- Covers a vacuum pump's motor drive and wiring, and sheds their heat to still air at 35 °C. 4,000 a year.
- Datum: centre of the body joint; x right, y up, z outward.
- Body: M3 holes at x ±43.5, y ±40.5. Above y 40 a nose 76 wide stands out 22.5; at the bottom edge the body stands out 8, 55 wide, flaring to 76.
- Board: 88 x 64, outer face at z 34, M3 screws at x ±32.5, y ±27.5. Thermal pad 30 x 24 at (0, 6), squeezed to 3.
- Right wall: 15-way D plug at y −10, z 14, with M3 jack screws 33.3 apart; USB at y −2, z 31; 3 mm buttons at y 12 and 20, z 31.7.
- Left wall: label 62 x 34; 2 mm light pipes at y 16, 21, 26, z 30.5.
- Room: y −46.5 to 45.5, z to 60.

Ribs, posts and openings in one thin shell suit die casting at 4,000 a year. A380 fills thin walls and carries heat.

Eight ribs run up the front, so warm air can rise between them. The hollows are up to 7.5 mm deep and open outward, along the die's pull. The inner wall lies at z 37, which squeezes the pad to 3 mm against the board at z 34.

The walls are 2.5 mm, too thin for threads. The board's screws therefore stand behind ribs, where there is depth for 5.5 mm of thread. Small inner ribs give the jack screws 4.1 mm.

The outer walls have 3° of draft. The bay for the body's nose leans 4° at its sides, so that core and cavity shut there without rubbing. 

A slide on each side forms the label's recess and the D plug and USB openings.  The four fixing screws sit in open corner pockets, 23 mm from the joint.

The model, in CadQuery:

```python
"""Controller housing."""

from math import cos, radians, sin, tan
import cadquery as cq

ACROSS = 100
SHOULDER_Y, NOSE_W, NOSE_Y, NOSE_R = -25, 76, -47.5, 14
BULGE_R = 43
BULGE_BLEND = 10.5
SEAT_Y = -33
BOX_H = 89
BOX_DEEP = 47
BOX_R = 5
WALL = 2.5
DRAFT = 3
BROW_R = 6
RIB_PITCH, RIB_R, FLUTE_W, FLUTE_R, FLUTE_DEEP, FILL_DEEP = 13, 1, 9.8, 4, 7.5, 3.5
FLUTES, FILL_TOPS = [k * RIB_PITCH for k in range(-3, 4)], [-23.5, -14, -8, -8, -8, -14, -23.5]
EAR_X, EAR_Y, EAR_Z, EAR_R = 43.5, 40.5, 23, 4.2
RIM_W, RIM_Z, RIM_R, RIM_Y, RIM_DRAFT = 87, 27, 18, 45.3, 1.5
BAY_W, BAY_DEEP, SHUT_OFF = NOSE_W + 2.2, SHOULDER_Y - NOSE_Y + 0.4, 4  # the bay for the body's nose; its sides lean so that core and cavity shut cleanly
LABEL_W = 34
LABEL_H = 62
LABEL_R = 5
LABEL_Z = 24.75
LABEL_SUNK = 0.4
LAMP_D, LAMP_Z, LAMP_Y = 2, 30.5, [26, 21, 16]
ROOM_Z = BOX_DEEP - FLUTE_DEEP - WALL
BOARD_Z = 34
BOARD_TAP = 5.5
BOARD_SCREWS = [(x * 2.5 * RIB_PITCH, y) for x in (-1, 1) for y in (-27.5, 27.5)]
DSUB_AT = (-10, 14)
DSUB_SCREWS = 33.3
DSUB_HOLE = (28.8, 11.4)
JACK_L = 5
BUTTON_Y, BUTTON_D, BUTTON_Z, USB_Y, USB_HOLE, PORT_DEPTH = [12, 20], 3, 31.7, -2, (12, 9), 31
EARS = [(x, y) for x in (-EAR_X, EAR_X) for y in (-EAR_Y, EAR_Y)]


def drilled(d, depth, tap, tap_depth):
    """A blind hole down from z = 0, with the drill's point and its thread."""
    thread = [(tap / 2, 0), (tap / 2, -tap_depth), (d / 2, -tap_depth)]
    points = [(0, 0), *thread, (d / 2, -depth), (0, -depth - d / 2 * tan(radians(31)))]
    return cq.Workplane("XZ").polyline(points).close().revolve(360, (0, 0, 0), (0, 1, 0))


def rounded(width, height, r):
    """A rectangle with rounded corners."""
    return cq.Sketch().rect(width, height).vertices().fillet(r)


def cones(points, r1, r2, height, z=0):
    """Upright cones that stand at z on the given points."""
    cone = cq.Solid.makeCone(r1, r2, height, cq.Vector(0, 0, z))
    return cq.Workplane("XY").pushPoints(points).eachpoint(lambda loc: cone.moved(loc))


def flank(side, y, z, sunk=0):
    """The plane of the controller's left (-1) or right (1) wall, with x upward and z outward."""
    out = cq.Vector(side * cos(radians(DRAFT)), 0, sin(radians(DRAFT)))
    origin = cq.Vector(side * (ACROSS / 2 - z * tan(radians(DRAFT))), y, z) - out * sunk
    return cq.Plane(origin=origin, xDir=(0, 1, 0), normal=out)


def tongue(width, depth, r, draft):
    """A round-nosed plan that stands out from the joint face, with draft on its sides."""
    return (
        cq.Sketch()
        .push([(0, (depth - 1) / 2)])
        .trapezoid(width, depth + 1, 90 - draft)
        .reset()
        .vertices(">Y")
        .fillet(r)
    )


def ear_corners(r, z):
    """The four corners from r inside their screws, widening from z outward."""
    corners = (
        cq.Sketch()
        .rarray(2 * (EAR_X + BOX_R), 2 * (EAR_Y + BOX_R), 2, 2)
        .rect(2 * (BOX_R + r), 2 * (BOX_R + r))
        .reset()
        .vertices()
        .fillet(r)
    )
    return cq.Workplane("XY", origin=(0, 0, z)).placeSketch(corners).extrude(BOX_DEEP + 1 - z, taper=-DRAFT)


def flute(top):
    """The hollow between two ribs, partly filled from the bottom up to top."""
    lean = tan(radians(2 * DRAFT))
    mouth = (FLUTE_W + 0.2) / 2 - lean
    floor = mouth - FLUTE_DEEP * lean
    brim = (RIB_PITCH - 0.5) / 2
    section = (
        cq.Sketch()
        .polygon([
            (-floor, -FLUTE_DEEP), (floor, -FLUTE_DEEP), (mouth, 0), (brim, 0), (brim, 2),
            (-brim, 2), (-brim, 0), (-mouth, 0), (-floor, -FLUTE_DEEP),
        ])
        .vertices("<Y")
        .fillet(FLUTE_R)
        .reset()
        .vertices(cq.selectors.BoxSelector((-FLUTE_W / 2 - 0.5, -0.01, -1), (FLUTE_W / 2 + 0.5, 0.01, 1)))
        .fillet(RIB_R)
    )
    fill_z = BOX_DEEP - FILL_DEEP
    fill = (
        cq.Sketch()
        .polygon([(-BOX_H, 0), (top + 3, 0), (top, fill_z), (-BOX_H, fill_z), (-BOX_H, 0)])
        .vertices(cq.selectors.NearestToPointSelector((top, fill_z, 0)))
        .fillet(RIB_R)
    )
    return (
        cq.Workplane("XZ", origin=(0, BOX_H, BOX_DEEP))
        .placeSketch(section)
        .extrude(2 * BOX_H)
        .cut(cq.Workplane("YZ", origin=(-RIB_PITCH, 0, 0)).placeSketch(fill).extrude(2 * RIB_PITCH))
        .edges()
        .filter(lambda e: abs(e.Center().z - fill_z) < 0.01 and e.Length() > FLUTE_W)
        .fillet(0.8)
    )


def housing_outside():
    # the raised lip at the top, round the bay for the body's nose
    rim_top = RIM_Z + 3
    rim = (
        cq.Workplane("XZ", origin=(0, RIM_Y, 0))
        .placeSketch(tongue(RIM_W, RIM_Z, RIM_R, RIM_DRAFT))
        .extrude(4, taper=-30)
        .intersect(
            cq.Workplane("YZ", origin=(-ACROSS, 0, 0))
            .polyline([(0, 0), (RIM_Y - 0.02 * 2, 0), (RIM_Y - 0.02 * (rim_top + 2), rim_top), (0, rim_top)])
            .close()
            .extrude(2 * ACROSS)
        )
    )
    # the ribs' ends are rounded off
    brow = (
        cq.Workplane("YZ", origin=(-ACROSS, 0, (BOX_DEEP + 0.2) / 2))
        .placeSketch(
            cq.Sketch().trapezoid(BOX_H + 0.4, BOX_DEEP + 0.2, 90 - DRAFT).vertices(">Y").fillet(BROW_R)
        )
        .extrude(2 * ACROSS)
    )
    p = (
        cq.Workplane("XY")
        .placeSketch(rounded(ACROSS, BOX_H, BOX_R))
        .extrude(BOX_DEEP, taper=DRAFT)
        .faces(">Z")
        .edges()
        .fillet(RIB_R)
        .intersect(brow)
        .union(rim)
    )
    for x, top in zip(FLUTES, FILL_TOPS):
        p = p.cut(flute(top).translate((x, 0, 0)))
    return p.cut(ear_corners(EAR_R, EAR_Z))


def housing_room():
    p = (
        cq.Workplane("XY")
        .placeSketch(rounded(ACROSS - 2 * WALL, BOX_H - 2 * WALL, BOX_R))
        .extrude(ROOM_Z, taper=DRAFT)
        .faces(">Z")
        .edges()
        .fillet(1)
    )

    # behind the filled ends of the flutes
    steps, y = [], 7 - BOX_H / 2
    for x, top in list(zip(FLUTES, FILL_TOPS))[:3]:
        half = (FLUTE_W - 2 * x - 4) / 2
        steps += [(half, y), (half, top - WALL)]
        y = top - WALL
    outline = steps + [(-x, y) for x, y in reversed(steps)]
    cellar = (
        cq.Workplane("XY", origin=(0, 0, ROOM_Z))
        .placeSketch(cq.Sketch().polygon(outline + outline[:1]).vertices().fillet(2))
        .extrude(FLUTE_DEEP - FILL_DEEP, taper=2 * DRAFT)
        .faces(">Z")
        .edges()
        .fillet(1)
    )
    p = p.union(cellar).cut(ear_corners(EAR_R + WALL / 2, 0))
    p = p.cut(cones(BOARD_SCREWS, 3.2, 4.2, BOX_DEEP - BOARD_Z, BOARD_Z))

    # ribs that lengthen the threads of the jack screws
    ribs = (
        cq.Sketch()
        .push([(ACROSS / 2, DSUB_AT[0] + s * DSUB_SCREWS / 2) for s in (-1, 1)])
        .rect(2 * JACK_L - 0.4, 4.6)
        .reset()
        .vertices()
        .fillet(1)
    )
    p = p.cut(cq.Workplane("XY", origin=(0, 0, DSUB_AT[1] - 4)).placeSketch(ribs).extrude(ROOM_Z, taper=-1))
    p = p.union(cones(EARS, 4.6 / 2, 3.4 / 2, EAR_Z))

    reach = BOX_H - EAR_Y + 10
    bay = (
        cq.Workplane("XZ", origin=(0, BOX_H, 0))
        .placeSketch(tongue(BAY_W, BAY_DEEP, NOSE_R, SHUT_OFF))
        .extrude(reach)
    )

    # the bottom wall follows the body
    bottom = cq.Workplane("XZ", origin=(0, reach - BOX_H, 0))
    seat = SHOULDER_Y - SEAT_Y + 0.4
    body = (
        bottom.moveTo(0, SHOULDER_Y + 0.4)
        .circle(BULGE_R)
        .extrude(reach)
        .union(bottom.moveTo(0, 0.4 - 5).rect(ACROSS, 10).extrude(reach))
        .edges("|Y")
        .filter(lambda e: abs(e.Center().z - 0.4) < 0.01 and abs(e.Center().x) < BULGE_R)
        .fillet(BULGE_BLEND)
        .intersect(bottom.moveTo(0, seat / 2).rect(NOSE_W + 1.4, seat).extrude(reach))
    )
    return p.union(bay).union(body)


def housing_openings(side, out=1):
    """The label's recess on the left; on the right the openings for the logic plug and USB."""
    if side < 0:
        places = [(flank(-1, 0, LABEL_Z, LABEL_SUNK), (LABEL_H + 0.6, LABEL_W + 0.6), LABEL_R + 0.3)]
    else:
        places = [
            (flank(1, *DSUB_AT, WALL + 0.2), DSUB_HOLE, 2),
            (flank(1, USB_Y, PORT_DEPTH, WALL + 0.2), USB_HOLE, 2),
        ]
    solids = []
    for plane, size, r in places:
        face = cq.Face.makeFromWires(cq.Workplane(plane).rect(*size).val())
        face = face.fillet2D(r, face.Vertices())
        solids.append(cq.Solid.extrudeLinear(face, cq.Vector(side * (WALL + out), 0, 0)))
    return cq.Workplane("XY").newObject(solids)


def housing_casting():
    return housing_outside().cut(housing_room()).cut(housing_openings(-1)).cut(housing_openings(1))


LAMPS = [flank(-1, y, LAMP_Z, LABEL_SUNK) for y in LAMP_Y]
BUTTONS = [flank(1, y, BUTTON_Z) for y in BUTTON_Y]
JACKS = [flank(1, DSUB_AT[0] + s * DSUB_SCREWS / 2, DSUB_AT[1]) for s in (-1, 1)]

p = housing_casting()
for places, d, depth in ((LAMPS, LAMP_D, WALL + 0.5), (BUTTONS, BUTTON_D, WALL + 0.5), (JACKS, 3, JACK_L)):
    for place in places:
        p = p.cut(cq.Workplane(place).circle(d / 2).extrude(-depth))
board_hole = drilled(2.5, BOARD_TAP + 1, 3, BOARD_TAP).rotate((0, 0, 0), (1, 0, 0), 180)
for x, y in BOARD_SCREWS:
    p = p.cut(board_hole.translate((x, y, BOARD_Z)))

result = p
```
